The operator of a plasma coating machine wants to see the glow. This is the pane that closes a sight hole in the side of the vacuum lid.

1. The sight hole is 30 mm across and opens in a flat, machined seat.
2. An O-ring of 34 × 3 mm lies in that seat, in a groove from 34 to 41.6 mm diameter.
3. A holder presses the pane on from outside, through a 1 mm rubber gasket, a perforated steel screen that keeps the RF field in, and a 2 mm polycarbonate filter that stops the plasma's ultraviolet. Its six M4 screws stand on a 59 mm circle with 7 mm heads. The holder's depth can follow the pane.
4. Outside is air at 1 bar, inside vacuum.
5. The inner face meets plasma, silane and, during cleaning, fluorine. The wall is at about 60 °C.
6. Make 25 a year, plus spares.

The pane has to seal, carry one bar and stay clear beside a plasma. Quartz glass stands the heat and adds no metal to the process. Fluorine cleaning etches it slowly, so it is a plain disc that can be replaced. It also lets the plasma's ultraviolet through, so the polycarbonate filter must go back in front of every new pane.

A diameter of 46 mm covers the O-ring's groove by 2.2 mm all round and stays inside the screw heads. Treated as supported only at its rim, a 6 mm disc sees 1.2 × 0.1 × 23² / 6² = 1.8 MPa. Quartz breaks at around 50 MPa, and the wide margin suits a brittle part that gets scratched.

It is cored from polished sheet. Both faces are then already flat enough for the O-ring, and there are no holes or steps from which a crack could start. The rim is still a weak spot: coring leaves it sharp and chipped, glass cracks from such chips, and the part as drawn has no bevel. Both edges need one of 0.5 mm at 45° before it is made, which leaves 1.7 mm of flat face outside the groove.

The part in build123d (millimetres):

```python
"""Window."""

from build123d import *

Z = Vector(0, 0, 1)
ORIGIN = Vector(0, 0, 0)
WINDOW_D = 46
WINDOW_T = 6


def seat(origin, axis=Z, x_dir=None):
    """The place whose z runs along axis."""
    return Location(Plane(origin=Vector(origin), x_dir=x_dir, z_dir=axis))


def rod(d, starts, way, length, mode=Mode.ADD):
    with Locations(*[seat(start, way) for start in starts]):
        Cylinder(d / 2, length, align=(Align.CENTER, Align.CENTER, Align.MIN), mode=mode)


with BuildPart() as window:
    rod(WINDOW_D, [ORIGIN], Z, WINDOW_T)

result = window.part
```
